- Joins the crossbar behind a camera ball to the bearing boss at the ball's side, one link on each side.
- Datum: the gimbal's yaw axis at the height of the ball's centre; x to the side, y backward.
- Bar: ends at x = 38, from y = 42 to 47.5, with M2.5 threads in its end at y = 44.75, z = ±5.5.
- Boss: a tab 18 mm wide, inner face at x = 58.5, ending at y = 12, with 2.6 mm holes at y = 8, z = ±5.5. Inward of that face stands its round housing, 40 mm in diameter about y = -16, which reaches y = 4.
- The ball, 54 mm in radius, turns about (0, -16). A 1.8 mm cable runs between ball and link.
- Load: 25 N up or down at y = -16 in a hard landing.
- The two bosses must line up, or the ball's bearings bind.
- 200 a year.

Alignment matters more than strength. Screws in clearance holes would let the boss tilt, so the link has two shoulders, each 1.5 mm deep: one seats on the bar's front at y = 42, the other on the tab's end at y = 12. The 30 mm between them sets the pitch axis square. The holes at the bar are a close 2.6 mm for M2.5.

I mill it from 6061. The inner corners of the two shoulders are cut with the cutter along x, which leaves them sharp; a cutter run round the plan would leave its radius there, and hold bar and tab off their seats. The shape is a crank that steps out from x = 38 to 58.5 and stays at least 4 mm from the ball, with room for the cable. It is 18 mm high like the tab. The head is 3 mm thick and the foot 4 mm, for the threads that take the tab's screws.

25 N acts 61 mm from the bar's screws: 1.5 N m, or about 14 MPa at their holes, which is low for 6061. The link is symmetrical about its middle height, and turned over it fits the other side.

The part in CadQuery (millimetres):

```python
"""Yoke link. One shoulder seats on the bar's front and one on the end of the boss cover's tab, which sets the pitch axis square."""

import cadquery as cq

CLOSE_HOLE = 2.6  # for the M2.5 screws that line up the gimbal's arms
DRIVE_L = 27.5
BALL_Y = -16
GIMBAL_W = 123
GIMBAL_BACK = 80
ARM_W = 18
ROLL_COVER_T = 5
ARM_SCREWS = 5.5
YOKE_BAR = (76, 5.5)
LINK_T = 3
LINK_FOOT = (4.5, 13, 4)  # from, to, thickness
LINK_SHOULDER = 1.5
LINK_SCREW_Y = 8
BOSS_COVER_T = 3
BOSS_TAB = 28

ROLL_BACK_Y = GIMBAL_BACK - ROLL_COVER_T
YOKE_Y = ROLL_BACK_Y - DRIVE_L
PITCH_BACK_X = GIMBAL_W / 2 - BOSS_COVER_T
PAIR = [-ARM_SCREWS, ARM_SCREWS]
LINK_HEAD_HOLES = [(YOKE_Y - YOKE_BAR[1] / 2, z) for z in PAIR]
LINK_FOOT_HOLES = [(LINK_SCREW_Y, z) for z in PAIR]
BAR_FRONT_Y, TAB_END_Y = YOKE_Y - YOKE_BAR[1], BALL_Y + BOSS_TAB

x0, x1, (start, end, thickness), bend, lip = YOKE_BAR[0] / 2, PITCH_BACK_X, LINK_FOOT, BAR_FRONT_Y - 2, LINK_SHOULDER
plan = [
    (x0, YOKE_Y), (x0, BAR_FRONT_Y), (x0 - lip, BAR_FRONT_Y), (x0 - lip, bend + 0.5), (x1 - thickness, end), (x1 - thickness, start), (x1, start),
    (x1, TAB_END_Y), (x1 + lip, TAB_END_Y), (x1 + lip, TAB_END_Y + lip), (x1 - 2 * lip, TAB_END_Y + 3.5 * lip), (x0 + LINK_T, bend), (x0 + LINK_T, YOKE_Y),
]
link = (
    cq.Workplane("XY")
    .polyline(plan)
    .close()
    .extrude(ARM_W / 2, both=True)
    .edges("|Z")
    .filter(lambda e: min(abs(e.Center().y - end), abs(e.Center().y - bend)) < 0.1)
    .fillet(3.5)
)
link = (
    link.copyWorkplane(cq.Workplane("YZ", origin=(x0 + LINK_T, 0, 0)))
    .pushPoints(LINK_HEAD_HOLES)
    .hole(CLOSE_HOLE, LINK_T + 1.5)
    .copyWorkplane(cq.Workplane("YZ", origin=(x1, 0, 0)))
    .pushPoints(LINK_FOOT_HOLES)
    .hole(2.5, thickness + 1.5)
)

result = link
```
